The side walls of our clean bench are hollow, and each has a square window through it. Design the piece that lines the opening; two identical pieces make up the lining of one window.

Take the window's centre, midway through the wall, as datum. The wall's two mild steel sheets have openings 378 mm square with 1.2 mm corner radii, and their inner faces are 77.6 apart. The lining stands between the sheets, flush with the edges of both openings, and must leave no gap into the wall.

Four steel channels, 58 wide, are fixed against the inside of the lining, centred on the datum. They carry two panes of 1.75 kg each, so the glass puts about 34 N on the lining. Sealant round the panes also sticks to it. Surfaces are wiped with 70% ethanol. Two windows a bench and 600 benches make 2,400 pieces a year.

Two equal pieces have to close a square, so each is an angle that covers two sides. One bend makes it, and a window then has only two corners to weld. A closed ring would need more bends and would be hard to get off the brake.

The legs measure 379.2 and 380.4 mm outside. The difference is one sheet thickness: the longer leg covers the end of the other piece's shorter leg, so the same part, turned half round, fits both places.

The inside faces lie on the 378 mm square, and the bend's inside radius of 1.2 mm follows the corners of the wall's openings. The width is 77.6 mm, so both edges meet the wall's sheets and tie them together.

Laser-cut DC01, 1.2 mm thick, welds to the walls and to the channels. With only 34 N of glass to carry, it needs no more. Powder coat goes on after welding.

The model, in CadQuery:

```python
"""Reveal. Two sides of a window opening, between the wall's two sheets."""

import cadquery as cq

WALL = 80
T = 1.2
WINDOW = 378

half = WINDOW / 2

result = (
    cq.Workplane("XY")
    .polyline([
        (-half, half),
        (half, half),
        (half, -half - T),
        (half + T, -half - T),
        (half + T, half + T),
        (-half, half + T),
    ])
    .close()
    .extrude((WALL - 2 * T) / 2, both=True)
    .edges(cq.selectors.NearestToPointSelector((half, half, 0)))
    .fillet(T)
    .edges(cq.selectors.NearestToPointSelector((half + T, half + T, 0)))
    .fillet(2 * T)
)
```
